Mains enters an hour meter through two of these, each of which clamps a wire of 0.5 to 2.5 mm² under an M3 x 5 screw with a 7 mm square washer 0.8 mm thick, tightened to 0.5 N·m, and passes the current, a few milliamperes, to a soldered 0.9 mm lead. From the screw's axis toward the panel, a housing shelf ends at 7.6 mm and must take a pull on the wire, and a frame deck lies from 10.5 to 12.0 mm, above which the lead arrives; fences 7.2 mm apart stand beside the screw, and the wall behind has a slot for the neck, 4.4 mm wide at the axis. The part reaches its place from the panel's side, fixed to the deck; the air is at −10 to 50 °C, and 200,000 are used a year.

Brass C260 conducts, solders and draws well, so a progressive die can make the whole part from 1 mm strip.

Two turns of M3 thread in 1 mm of brass are too few for 0.5 N·m. The die therefore draws a neck 1.1 mm out behind the blade, 4 mm across. Together they give 2.1 mm of thread, just over four turns, and the neck fits the opening in the wall.

The blade is 7 mm wide, like the washer, and the fences keep both from turning. It slips through the shelf from the panel's side. Above it, shoulders 10 mm wide stop 0.1 mm over the shelf, so a pull on the wire goes into the housing and not into the solder joint.

A 3.6 mm tag goes on through the deck, where it is pressed in. Its 1.2 mm eye lies 1.7 mm above the deck, so the lead can be hooked in before it is soldered.

CAD program (CadQuery, mm):

```python
"""Terminal. A neck is drawn out behind the blade, to lengthen the thread."""

import cadquery as cq

WALL = 1.5
BAY_Z = 16.6
SHELF_Z = BAY_Z + WALL
DECK_Z = 21
TERMINAL_Z = 10.5
TERMINAL_T, TERMINAL_W, TAG_W, TAG_TOP, TAG_EYE_D, TAG_EYE_Z = 1, 7, 3.6, 26, 1.2, 24.2
THREAD_D = 3
NECK_D = 4
NECK_H = 1.1


def terminal_outline():
    """Blade, shoulders and solder tag, about the screw's axis. The tag is pressed into the frame's deck; the housing's shelf takes a pull on the shoulders."""
    blade, shoulder = TERMINAL_W / 2, TERMINAL_W / 2 + 1.5
    low, high = SHELF_Z + 0.1 - TERMINAL_Z, DECK_Z - TERMINAL_Z
    half = [(blade, -4), (blade, low), (shoulder, low), (shoulder, high), (TAG_W / 2, high), (TAG_W / 2, TAG_TOP - TERMINAL_Z)]
    return half + [(-x, y) for x, y in reversed(half)]


def terminal_blank():
    return (
        cq.Workplane("XY")
        .polyline(terminal_outline())
        .close()
        .extrude(TERMINAL_T)
        .edges("|Z")
        .fillet(0.3)
        .faces(">Z")
        .workplane(origin=(0, TAG_EYE_Z - TERMINAL_Z, 0))
        .hole(TAG_EYE_D)
    )


neck = cq.Workplane("XY").circle(NECK_D / 2).extrude(-NECK_H)

result = (
    terminal_blank()
    .union(neck)
    .faces("<Z")
    .workplane(origin=(0, 0, 0))
    .hole(THREAD_D)
)
```
